A ball robot carries a soft bag of tennis balls, and coaches want somewhere on it for a slim bottle or the tip of a racket's head. Design that pocket.

It sits on the bag's left side panel. The panel has a flat field about 210 mm wide at its middle and 240 tall, which narrows toward the top. Take the panel's face as the datum. The pocket may stand out 45 mm from it, because the robot has to fit a narrow store.

Contents weigh up to half a kilo. Expect sun, rain and clay dust; water must not stay inside. The bag flexes when it is filled, so nothing hard may press into the panel. Volume: 2,000 a year.

Cloth cut flat and gathered at the corners would need darts and hand sewing. I form a 1.5 mm mesh fabric over a heated tool, so it comes out as one cushion shape with no seams of its own. Mesh lets rain and dust fall through, and it gives with the bag.

The outline is 156 by 184 mm with 56 mm corners, which fits the flat field where it narrows. The rim rises steeply for the first 12 mm, so the contents have room right to the edge. The sides then ease over in three slopes to a flat top 36 mm above the panel, inside the 45 allowed. Those slopes let the cloth draw without sharp folds and let the shape lift straight off its tool.

The back is open, and the panel closes it. The rim is to be sewn down, with its upper run and both upper corners left free as the mouth; the straight run between those corners is only 44 mm, too short to let a bottle in.

A flat flange 6 mm wide turns outward along the sewn run and takes the stitches. Without it the rim couldn't be sewn: it would meet the panel upright, on an edge 1.5 mm thick, with no margin for a seam. The flange runs down both sides and round the bottom, and ends where the upper corners begin. With it the pocket measures 168 by 190 mm, and the flat field has room for that.

CAD program (build123d, mm):

```python
"""Pouch."""

from build123d import *

POUCH_W = 156
POUCH_H = 184
POUCH_R = 56
POUCH_T = 1.5
POUCH_SEAM = 6  # width of the flange that takes the stitches
POUCH_ROWS = [(0, 12), (5, 24), (16, 32), (38, 36)]  # inset, height


def flare(plane, steps, ruled=True):
    """A loft through rounded rectangles (height over the plane, width, length, corner radius)."""
    return Solid.make_loft([plane.offset(h) * (frame := Wire.make_rect(w, l)).fillet_2d(r, frame.vertices()) for h, w, l, r in steps], ruled)


def pouch_form(depth, below=0):
    """The pouch's cushion, depth under its outer face."""
    points = [Vector(inset, h) for inset, h in ((0, -below), *POUCH_ROWS, (POUCH_W / 2, POUCH_ROWS[-1][1]))]
    inward = [(b - a).normalized().cross(Vector(0, 0, 1)) for a, b in zip(points, points[1:])]
    rings = [p + (m + n) * (depth / (1 + m.dot(n))) for p, m, n in zip(points, inward[:1] + inward, inward)]
    return flare(Plane.XY, [(p.Y, POUCH_W - 2 * p.X, POUCH_H - 2 * p.X, POUCH_R - p.X) for p in rings])


with BuildPart() as pouch:  # a mesh pocket for a racket's head or a bottle
    add(pouch_form(0))
    with BuildSketch():  # the sewn flange; it ends where the mouth's corners begin
        RectangleRounded(POUCH_W + 2 * POUCH_SEAM, POUCH_H + 2 * POUCH_SEAM, POUCH_R + POUCH_SEAM)
        with Locations((0, POUCH_H / 2 - POUCH_R)):
            Rectangle(2 * POUCH_W, POUCH_H, align=(Align.CENTER, Align.MIN), mode=Mode.SUBTRACT)
    extrude(amount=POUCH_T)
    add(pouch_form(POUCH_T, 2), mode=Mode.SUBTRACT)

result = pouch.part
```
